Two belts run on the left of a tiller, and a removable cover must keep hands and clothing off them from above and from the side. Two tabs with M6 weld nuts carry it, their top faces in one plane and their screws 266 mm apart; from the front screw, rearward and down from the tabs, an 88 mm pulley is centred at -9 and 60 mm and a 144 mm pulley at 223 and 79 mm, and their bolt heads reach 45 mm outward of the screws' line. Under the belts' lower run, measured the same way, a 44 mm tensioner roller is centred at 94 and 95 mm when it drives and at 80 and 113 mm when released; its arm turns on a 16 mm pivot at 150 and 153 mm, which reaches 13 mm outward of the screws' line. The front tab moves up to 16 mm fore and aft with the engine when the belts are set, the place is wet and muddy, and 4,000 covers are needed a year.

A channel laid on its side does the job: a top that rests on both tabs, an outer side hanging from it, and a flange folded inward under the belts. I fold it from one piece of 2 mm DC01 sheet and powder coat it. No tool of its own is needed. Two screws from above free it, and it draws off sideways.

The outer side's inner face stands 49 mm outward of the screws, which clears the bolt heads by 4 mm. The top is 65 mm wide and 374 mm long. Its rear hole is 7 mm round; the front one is a slot of 23 x 7 mm, which gives just the 16 mm that the engine needs.

The top and the side reach 70 mm ahead of the front screw's middle place. A top that began 16 mm ahead of it would end 37 to 45 mm short of the small pulley's front, and a side raked forward from there would still leave up to 32 mm of that pulley bare. At 70 mm they pass the pulley by 17 mm, and by 9 mm with the engine right forward. At the rear the side drops square from the top's end, 9 mm behind the large pulley.

A lower edge that swept up between the pulleys would leave the tensioner roller hanging 14 mm below it when it drives and 34 mm when released. So the edge runs straight, from 150 mm below the tabs at the front to 168 mm at the rear, and even the released roller stays 22 mm above it. The 60 mm flange along this edge closes the underside and stiffens the side. A notch in it, 30 mm wide and 30 mm deep, lets the arm's pivot through with 7 mm to spare on each side and 8 mm at its end. The cover's front and rear ends stay open, so that mud and water can leave; fingers must still keep out of them while the engine runs.

CAD program (CadQuery, mm):

```python
"""Belt guard.

The origin is on the top's outer edge, 54 behind its front corner; x runs rearward, y down and z inward.
The front screw's middle place is at x = 16, z = 51, and the tabs' top faces are at y = 2.
GUARD_Y and GUARD_SCREW_Y count from the tiller's middle.
"""

import math

import cadquery as cq

ENGINE_SLOT = (25, 9)
GUARD_Y = -149
GUARD_T = 2
GUARD_FRONT = -54
GUARD_L = 374
GUARD_W = 65
# the lower edge's y at both ends, and its flange with the notch for the arm's pivot
LOW_FRONT = 152
LOW_REAR = 170
LOW_W = 60
PIVOT_X = 166
NOTCH = 30
GUARD_SCREWS = (16, 282)
GUARD_SCREW_Y = -98


def rounded(*corners):
    """A face from corners (x, y) or (x, y, radius)."""
    points = [c[:2] for c in corners]
    face = cq.Sketch().polygon(points + points[:1])
    for x, y, r in [c for c in corners if len(c) == 3]:
        face = face.reset().vertices(cq.selectors.NearestToPointSelector((x, y, 0))).fillet(r)
    return face.reset()


def flange(length, t, height):
    """A flange folded up along the x axis, from a sheet that lies on z = 0. Inside radius t."""
    r = 2 * t
    outer = r - r * math.sqrt(0.5)
    inner = r - t * math.sqrt(0.5)
    return (
        cq.Workplane("YZ")
        .moveTo(r, 0)
        .threePointArc((outer, outer), (0, r))
        .lineTo(0, height)
        .lineTo(t, height)
        .lineTo(t, r)
        .threePointArc((inner, inner), (r, t))
        .close()
        .extrude(length)
    )


edge = 2 * GUARD_T
rear = GUARD_FRONT + GUARD_L
fall = LOW_REAR - LOW_FRONT
screw_z = GUARD_SCREW_Y - GUARD_Y

# y runs down from the top
sheet = (
    rounded((GUARD_FRONT, edge), (rear, edge), (rear, LOW_REAR - edge), (GUARD_FRONT, LOW_FRONT - edge))
    .push([(74, 69)])
    .slot(2 * math.hypot(3, -12), 8, math.degrees(math.atan2(-12, 3)), mode="s")
    .reset()
)
# runs forward from the rear end, along the sloping lower edge
low_flange = (
    flange(math.hypot(GUARD_L, fall), GUARD_T, LOW_W)
    .translate((0, -edge, 0))
    .rotate((0, 0, 0), (0, 0, 1), 180 + math.degrees(math.atan2(fall, GUARD_L)))
    .translate((rear, LOW_REAR - edge, 0))
)
guard = (
    cq.Workplane("XY")
    .placeSketch(sheet)
    .extrude(GUARD_T)
    .union(flange(GUARD_L, GUARD_T, GUARD_W).translate((GUARD_FRONT, 0, 0)))
    .union(low_flange)
)

rear_screw = (
    cq.Workplane("XZ")
    .center(GUARD_SCREWS[1], screw_z)
    .circle(7 / 2)
    .extrude(-GUARD_T)
)
# the front screw slides with the engine
front_screw = (
    cq.Workplane("XZ")
    .center(GUARD_SCREWS[0], screw_z)
    .slot2D(ENGINE_SLOT[0] - 2, 7)
    .extrude(-GUARD_T)
)

# open inward, so that the cover draws off past the arm's pivot
left, right = PIVOT_X - NOTCH / 2, PIVOT_X + NOTCH / 2
pivot_notch = (
    cq.Workplane("XZ", origin=(0, LOW_REAR, 0))
    .placeSketch(rounded((left, LOW_W - NOTCH, 5), (right, LOW_W - NOTCH, 5), (right, GUARD_W), (left, GUARD_W)))
    .extrude(fall)
)

result = guard.cut(rear_screw).cut(front_screw).cut(pivot_notch)
```
